Two cables, 13 and 11 mm thick, enter a robot's base through M25 nylon glands, and this part carries the glands over a window in the 2 mm stainless rear panel. From the window's centre, the opening is 82 mm wide and 37 mm high with 18 mm corner radii, and four M4 screws pass the panel at ±42 mm across and ±17 mm up. Gland heads and locknuts are both 30 mm across flats; the locknuts must turn inside the window. The only load is a tug on a cable, the place is a dry factory, and 600 a year are wanted.

A flat plate does this. It is laser cut from 2 mm stainless 304 like the panel, so it needs no paint, and tumbled because hands meet its edges.

The window decides where the glands go. A locknut is 34.6 mm over its corners, so it turns within the 37 mm height. At ±22 mm its corners reach 39.3 mm from the centre, inside the window's 41 mm, and 9 mm stays between the two glands for a spanner. The holes are 25.4 mm, a loose fit for the M25 thread.

The outline is 98 × 48 mm. It overlaps the window by 8 mm at the ends and 5.5 mm above and below, and leaves 7 mm from each screw's centre to the edge.

The model, in CadQuery:

```python
"""Gland plate, drawn flat about the window's centre: x points up the panel, y across it and z outward."""

import cadquery as cq

SHEET = 2
GLAND_PLATE = (48, 98, 3)
GLAND_Y = 22
GLAND_SCREWS = (42, 17)
GLAND_THREAD = 25
FITTING_PLAY = 0.4
CLEAR = {4: 4.5}

length, width, r = GLAND_PLATE

plate = (
    cq.Workplane("XY")
    .box(length, width, SHEET, centered=(True, True, False))
    .edges("|Z")
    .fillet(r)
)

plate = (
    plate.faces(">Z")
    .workplane(origin=(0, 0, SHEET))
    .pushPoints([(0, -GLAND_Y), (0, GLAND_Y)])
    .hole(GLAND_THREAD + FITTING_PLAY)
)

plate = (
    plate.faces(">Z")
    .workplane(origin=(0, 0, SHEET))
    .rarray(2 * GLAND_SCREWS[1], 2 * GLAND_SCREWS[0], 2, 2)
    .hole(CLEAR[4])
)

result = plate
```
